In a robot's trunk, a harness 8.5 mm thick drops into a turning tube on the waist's axis, and this piece must hold it exactly on that axis so that it does not rub while the waist turns through 320 degrees. It stands on the front face of a vertical bulkhead, 19.2 mm behind the axis, with two M3 threads 12 mm to each side and 103 mm above the joint; the tube's mouth is 39 mm lower and leaves 2.2 mm round the harness. The harness is laid in from the front and must come out again for service, and 100 pieces are needed a year.

The harness has to come out sideways, so a closed eye is no use. I use an open cradle and a cable tie.

A foot of 34 x 12 x 3.5 mm sits on the bulkhead and takes both screws. From it an 11 mm wide nose reaches forward to 3 mm behind the axis. A groove of 8.7 mm bore, centred on the axis, is cut into its end. The groove is only 1.35 mm deep, which is enough to centre the harness while the tie pulls it in. The tie passes through a slot of 2 x 5 mm across the nose, with 3 mm of material left between slot and groove.

The load is only the harness's own pull, so nylon will do, and it is kind to the wires. Printing in powder makes foot, nose, groove and cross slot in one piece without a tool for 100 a year.

The model, in CadQuery:

```python
"""Trunk saddle. Holds the waist's harness on the joint's axis, by a tie through its slot, so that it hangs clear of the turning tube."""

import cadquery as cq

CLEARANCE = {2.5: 2.7, 2.9: 3.2, 3: 3.2, 4: 4.3, 5: 5.3, 6: 6.4, 8: 8.4}  # ISO 273 fine

TRUNK = 8.5  # the harness through the waist

THIN_PLATE = 4.76
BULKHEAD_X = -24
BULKHEAD_FRONT = BULKHEAD_X + THIN_PLATE
SADDLE, SADDLE_Z = (34, 12, 3.5), 103  # width over its feet, height, feet

width, height, feet = SADDLE

saddle = (
    cq.Workplane("YZ", origin=(BULKHEAD_FRONT, 0, SADDLE_Z))
    .rect(width, height)
    .extrude(feet)
    .edges("|X")
    .fillet(3)
    .faces(">X")
    .workplane(origin=(0, 0, SADDLE_Z))
    .pushPoints([(-12, 0), (12, 0)])
    .hole(CLEARANCE[3] + 0.3)
)

block = cq.Workplane("XY", origin=(BULKHEAD_FRONT, 0, SADDLE_Z)).box(
    -3 - BULKHEAD_FRONT, 11, height, centered=(False, True, True)
)
trunk = cq.Workplane("XY", origin=(0, 0, SADDLE_Z)).circle((TRUNK + 0.2) / 2).extrude(height, both=True)
slot = cq.Workplane("XY", origin=(-8.5, 0, SADDLE_Z)).box(2, 12, 5)

result = saddle.union(block).cut(trunk).cut(slot)
```
